This part joins a servo to the end of a linear module's rail and holds the screw's thrust bearings.
- Datum: rail end face x = 0, motor towards -x, screw axis y = z = 0. The bed is at z -23 and the height limit at z 27.
- Rail: four M3 threads at y ±26, z -6 and -18.5.
- Bearing pair: 22 mm outside, from x -16 to -2.
- Bearing cover: four M3 on a 28 mm circle, 30 degrees from horizontal.
- Lock nut: 16 mm across, from x -25 to -18.5, with an 11.5 mm nose up to the bearings.
- Coupling: 20 mm, from x -25.5 to -50.5, its clamp screws reached by key.
- Motor adaptor at x -59: 28 mm spigot; four M4 at 45 degrees or four M3 at 30 degrees on a 40 mm circle.
- Dust cover: two M3 at x -7, y ±12, seat at z 19.
- 360 N of thrust both ways, 0.32 Nm. Mass matters. 1,200 a year.

Mass points to aluminium. At 1,200 a year a die is hard to repay when the seats and threads need machining anyway, so I mill the bracket from 6061 bar and anodise it.

The bearing wall is 18.5 mm thick. Its seat is 16 mm deep and ends in a lip of 18 mm bore, which takes thrust towards the motor and lets the lock nut's nose through. Bearing seat and motor pilot share one axis.

Behind the wall a room 30.5 x 41 mm, open at the top and sides, gives access to the coupling. A 13 mm floor, 8.5 mm where the pilot bore runs into it, and two upper beams, 9.3 x 10 mm, tie the wall to the 10 mm motor flange. Pocket corners have 3.5 mm radii for the cutter.

The rail screws sit behind 14 mm of metal, in side pockets. Holes of 3.4 mm through the motor flange let the key reach them. The underside clears the bed by 0.5 mm, so only the rail locates the bracket. A 2.5 mm step makes the dust cover's seat.

CAD program (CadQuery, mm):

```python
"""Motor bracket. x = 0 is the face on the rail."""

from math import cos, radians, sin
import cadquery as cq

PITCH = {2: 0.4, 2.6: 0.45, 3: 0.5, 4: 0.7, 5: 0.8}
M3_CLEAR = 3.4
EDGE = 0.5
END_HOLES = [(y, z) for y in (-26, 26) for z in (-6, -18.5)]
HOUSE_W, HOUSE_TOP, HOUSE_BOTTOM, HOUSE_CORNER = 59.6, 21.5, -22.5, 1
LID_X, LID_Y, LID_DEPTH = 7, 12, 8  # M3 for the optional dust cover
LID_Z = 19  # the dust cover lies on the bracket's step
BRACKET_L, BRACKET_WALL, ROOM_L, ROOM_W, ROOM_FLOOR, ROOM_R = 59, 18.5, 30.5, 41, -9.5, 3.5
STEP_L, STEP_H = 12.5, HOUSE_TOP - LID_Z
SIDE_X, SIDE_Y, SIDE_TOP = 14, 19.5, 11.5
PILOT_D, MOTOR_PCD, MOTOR_DEPTH, MOTOR_DRILL = 28, 40, 8, 9.1
MOTOR_M4, MOTOR_M3 = (45, 135, 225, 315), (30, 150, 210, 330)
THRUST_D = 22
SEAT_DEPTH = 16
LIP_D = 18
COVER_PCD = 28
COVER_ANGLES, COVER_DEPTH = (30, 150, 210, 330), 7


def facing(x, way=1):
    """Plane across the axis at x that looks along +x or -x; its first coordinate is way * y, its second z."""
    return cq.Plane((x, 0, 0), (0, way, 0), (way, 0, 0))


def around(diameter, angles):
    return [(diameter / 2 * cos(radians(a)), diameter / 2 * sin(radians(a))) for a in angles]


def both_sides(half):
    return half + [(-y, z) for y, z in reversed(half)]


def drill(body, plane, points, d, depth):
    return body.copyWorkplane(cq.Workplane(plane)).pushPoints(points).circle(d / 2).cutBlind(-depth)


def seat(body, plane, face, d, depth):
    """Bore on the axis, its mouth (the widest circle on the face) chamfered."""
    body = drill(body, plane, [(0, 0)], d, depth)
    return body.faces(face).edges(cq.selectors.RadiusNthSelector(-1)).chamfer(EDGE)


def drill_depth(d, depth):
    return depth + 2.5 * PITCH[d]


def tap(body, plane, points, d, depth, drilled=None):
    body = drill(body, plane, points, d, depth)
    return drill(body, plane, points, d - PITCH[d], drilled or drill_depth(d, depth))


def house_outline(top):
    side = HOUSE_W / 2
    return both_sides([(side - HOUSE_CORNER, HOUSE_BOTTOM), (side, HOUSE_BOTTOM + HOUSE_CORNER), (side, top)])


flange_x = -BRACKET_WALL - ROOM_L
step = cq.Workplane("XY").box(2 * STEP_L, HOUSE_W, 2 * STEP_H).translate((0, 0, HOUSE_TOP))
room = (
    cq.Workplane("XY")
    .box(ROOM_L, ROOM_W, HOUSE_TOP - ROOM_FLOOR, centered=(False, True, False))
    .edges("|Z")
    .fillet(ROOM_R)
    .translate((flange_x, 0, ROOM_FLOOR))
)
side_cut = (
    cq.Workplane("XY")
    .box(-flange_x - SIDE_X, HOUSE_W, HOUSE_W, centered=False)
    .edges("|Y")
    .fillet(ROOM_R)
    .translate((flange_x, SIDE_Y, SIDE_TOP - HOUSE_W))
)

bracket = (
    cq.Workplane("YZ")
    .polyline(house_outline(HOUSE_TOP))
    .close()
    .extrude(-BRACKET_L)
    .cut(step)
    .cut(room)
)
bracket = bracket.faces(">Z").edges().chamfer(EDGE)
bracket = bracket.faces(">X").edges(">Z").chamfer(EDGE)
bracket = bracket.faces("<X").edges("|Z").chamfer(EDGE)
bracket = bracket.cut(side_cut).cut(side_cut.mirror("XZ"))

front = facing(0)
bracket = seat(bracket, front, ">X", THRUST_D, SEAT_DEPTH)
bracket = drill(bracket, front, [(0, 0)], LIP_D, BRACKET_WALL)
# the key reaches the screws through the motor flange
bracket = drill(bracket, front, END_HOLES, M3_CLEAR, BRACKET_L)
bracket = tap(bracket, front, around(COVER_PCD, COVER_ANGLES), 3, COVER_DEPTH)

motor_face = facing(-BRACKET_L, -1)  # motor face: pilot 28, M4 and M3 on PCD 40
bracket = seat(bracket, motor_face, "<X", PILOT_D, BRACKET_L - BRACKET_WALL)
for d, angles in ((4, MOTOR_M4), (3, MOTOR_M3)):
    bracket = tap(bracket, motor_face, around(MOTOR_PCD, angles), d, MOTOR_DEPTH, MOTOR_DRILL)

lid_face = cq.Plane((0, 0, LID_Z), (1, 0, 0), (0, 0, 1))
bracket = tap(bracket, lid_face, [(-LID_X, y) for y in (-LID_Y, LID_Y)], 3, LID_DEPTH)

result = bracket
```
